A drone's flight controller sits in a small box: a moulded cover screwed onto a flat 2 mm aluminium base. This part seals the joint.

Datum: the middle of the base.
- The cover's flange is 87 × 113 mm outside, with an opening of 68 × 98 mm and 8 mm corners.
- Four M3 screws hold it, on a 77 × 103 mm rectangle. Round each, a moulded stop 5.6 mm across stands on the base and holds the flange 1.4 mm above it.
- There are no other screws, so the flange, 2.5 mm thick plastic, must not be bowed up between them.
- Rain, spray mist and hosing down to IPX5; the box has a separate pressure vent.
- The cover comes off for service and must seal again.
- 500 a year.

With only four screws up to 103 mm apart, a hard rubber would lift the flange between them. Soft closed-cell foam seals at low pressure and does not soak up water.

The stops fix the gap at 1.4 mm at the screws, where sheet 2 mm thick is squeezed by 30 %. They are plastic, and each bears on only about 11 mm² round the 4.2 mm hole for its nut. Beyond the drag of their nylon patch, the screws are therefore tightened by 0.2 N m, which makes about 330 N and 30 MPa; 0.4 N m would crush the stops.

Between the screws the foam bows the 2 mm base away from the flange. Foam that presses with no more than 35 kPa at 25 % squeeze bows it by up to about 0.2 mm, which leaves a squeeze of about 20 % there; a firmer grade must not be used. That is enough to follow the moulding's unevenness, and the foam should recover when the cover comes off.

In plan it follows the flange. The sealing band is 9.5 mm wide on the long sides and 7.5 mm on the short ones. Four 5.8 mm holes pass the stops with 0.1 mm clearance, which also locates the gasket during assembly. At the corners about 5 mm of foam stays between each hole and the opening, so the screws lie outside the seal.

It is laser-cut in one piece. There is no joint to leak, and 500 a year need no cutting die.

CAD program (CadQuery, mm):

```python
"""Electronics box gasket."""

import cadquery as cq

SIDES = (1, -1)  # both ways from the middle
BOX_COVER = (72, 98)
BOX_FLANGE = (87, 113)
BOX_WALL = 2
BOX_SCREWS = (77, 103)
BOX_GASKET_T = 2
BOX_STOP_D = 5.6


def corners(length, width):
    return [(a * length / 2, b * width / 2) for a in SIDES for b in SIDES]


def rounded_plate(length, width, radius, thickness):
    return (
        cq.Workplane("XY")
        .rect(length, width)
        .extrude(thickness)
        .edges("|Z")
        .fillet(radius)
    )


def flat_piece(length, width, radius, thickness, holes, window=None):
    piece = rounded_plate(length, width, radius, thickness)
    if window:
        piece = piece.cut(rounded_plate(*window, thickness))
    for at, d in holes:
        piece = piece.cut(cq.Workplane("XY").center(*at).circle(d / 2).extrude(thickness))
    return piece


result = flat_piece(
    *BOX_FLANGE,
    4,
    BOX_GASKET_T,
    [(at, BOX_STOP_D + 0.2) for at in corners(*BOX_SCREWS)],
    (BOX_COVER[0] - 2 * BOX_WALL, BOX_COVER[1] - 2 * BOX_WALL + 4, 8),
)
```
